- Fixes two positions, 90 degrees apart, of a tilting jaw on a gripper's arm, and limits its swing.
- Datum: the pivot axis, at the inner face of the steel arm foot (34.9 wide, 44.5 high, centred). The arm's tube, as wide as the foot, is welded on top of it, flush with that face.
- The jaw's plate lies 11.9 mm inboard. A 44 mm pivot flange stands 6 mm off it; a bush flange of 30 mm, 1.5 thick, lies on the foot.
- The jaw has a 9.5 mm pin at radius 42: straight below the pivot when level, straight in front when upright.
- Index plunger: M10 x 1 body, 5 mm pin, at radius 60, 32 degrees above the front.
- Load: 100 N at the core's edge, 370 mm from the pivot, or 37 N m if one jaw takes it all.
- Arm and jaw are weldments, good to a few tenths.
- Required: 40 a year.

One plate can do both jobs: hold the plunger, and stop the pin. It is laser-cut from S235 and welded to the foot.

The pivot flange leaves 5.9 mm, so 4.76 mm plate runs clear by just over 1 mm and still gives the plunger more than four turns of thread. A 32 mm hole clears the bush flange. The plate's top edge reaches 3.8 mm past the foot, over its seam with the arm's tube, so that seam is ground flush before the plate goes on.

The stop is a curved slot at radius 42, spanning 90 degrees, whose round ends catch the pin. Its width is 10.1 mm, 0.6 over the pin, because welded parts won't line up better. At the stop, 37 / 0.042 = 880 N presses on 9.5 x 4.76 mm, or 19 MPa.

The outline follows what it has to hold: a lobe at the upper front for the plunger, and a large rounded corner at the lower front, round the slot.

CAD program (CadQuery, mm):

```python
"""Index plate. Carries the index plunger; the ends of its slot are the hard stops of the tilt.

Drawn flat round the pivot axis, with the front at -x and up at +y. The right arm's foot lies on its top face, the left arm's on its underside.
"""

import math
import cadquery as cq

TILT = 90  # the jaws stand the radiator upright
BUSH_FLANGE = 30
INDEX_T, INDEX_R, INDEX_ANGLE = 4.76, 60, 32  # the plunger's radius, and its angle above the front
HARD_STOP_R = 42
HARD_STOP_D = 9.525
WELD_PLAY = 0.6  # in the hard stop's slot, for the welded plate's error


def polar(r, angle):
    return r * math.cos(math.radians(angle)), r * math.sin(math.radians(angle))


def outline(points, thickness):
    """A closed figure, extruded; a third number rounds that corner."""
    body = cq.Workplane("XY").polyline([p[:2] for p in points]).close().extrude(thickness)
    for p in points:
        if len(p) > 2:
            corner = cq.selectors.NearestToPointSelector((p[0], p[1], thickness / 2))
            body = body.edges("|Z").edges(corner).fillet(p[2])
    return body


def arc_slot(r, start, end, width, thickness):
    """A round-ended slot along an arc about the origin."""
    inner, outer, middle = r - width / 2, r + width / 2, (start + end) / 2
    return (
        cq.Workplane("XY")
        .moveTo(*polar(outer, start))
        .threePointArc(polar(outer, middle), polar(outer, end))
        .tangentArcPoint(polar(inner, end), relative=False)
        .threePointArc(polar(inner, middle), polar(inner, start))
        .tangentArcPoint(polar(outer, start), relative=False)
        .close()
        .extrude(thickness)
    )


INDEX_AT = polar(INDEX_R, 180 - INDEX_ANGLE)
INDEX_HOLE_D = 10  # tapped, pitch 1

plate = outline([(22, 26, 4), (-28, 26), (INDEX_AT[0] + 2, INDEX_AT[1] + 18, 10), (INDEX_AT[0] - 18, INDEX_AT[1], 10), (-56, 4, 12), (-56, -56, 44), (22, -56, 18)], INDEX_T)
plate = (
    plate
    .cut(cq.Workplane("XY").circle(BUSH_FLANGE / 2 + 1).extrude(INDEX_T))
    .cut(arc_slot(HARD_STOP_R, 270 - TILT, 270, HARD_STOP_D + WELD_PLAY, INDEX_T))
    .cut(cq.Workplane("XY").center(*INDEX_AT).circle(INDEX_HOLE_D / 2).extrude(INDEX_T))
)

result = plate
```
